- Sits on a roller spindle between the roller's neck and the front bearing, passes on the clamping force, and shields the bearing from grinding grit.
- Datum: the housing's front face, flush with the bearing. The bearing fills a 16 mm bore; its inner ring is 10.6 mm outside diameter.
- The roller's neck, 17 mm diameter, starts 2.5 mm in front of the datum.
- Spindle diameter: 8 mm.
- Clamping force: about 2 kN.
- It turns with the spindle; housing and outer ring stand still.
- A parallel spindle with the same parts runs 22.5 mm away. Workpieces pass 11.2 mm from the spindle axis, and the nose of a clamping lever comes within 10.1 mm of it.
- 1,200 needed a year.

Two jobs set the shape: pressing on the inner ring alone, and covering the bearing. A boss of 10.6 mm diameter, 0.4 mm long, bears on the inner ring. The rest of the 2.5 mm length is a 20 mm disc that overlaps the 16 mm housing bore by 2 mm all round.

The boss also sets the running gap. The disc turns 0.4 mm in front of the housing, close enough to keep most grit out without rubbing. At 20 mm it clears the neighbouring collar by 2.5 mm, passing workpieces by 1.2 mm and the lever's nose by 0.1 mm, so it can't be larger.

The boss carries 2 kN over about 38 mm², or 53 MPa, so free-cutting steel is enough. The ring is turned from bar and reamed to 8.03 mm to slide onto the spindle.

The part in CadQuery (millimetres):

```python
"""Collar."""

import cadquery as cq

BREAK = 0.3
SLIP = 0.03
JOURNAL_D = 8
INNER_D = 10.6
COLLAR_D = 20
FRONT_COLLAR_L = 2.5
BOSS_L = 0.4

length = FRONT_COLLAR_L

ring = (
    cq.Workplane("XY", origin=(0, 0, BOSS_L))
    .circle(COLLAR_D / 2)
    .extrude(length - BOSS_L)
    .faces("<Z")
    .edges()
    .chamfer(BREAK)
    .faces("<Z")
    .workplane()
    .circle(INNER_D / 2)
    .extrude(BOSS_L)  # bears on the inner ring only
    .faces("<Z")
    .workplane()
    .hole(JOURNAL_D + SLIP)
)

result = ring
```
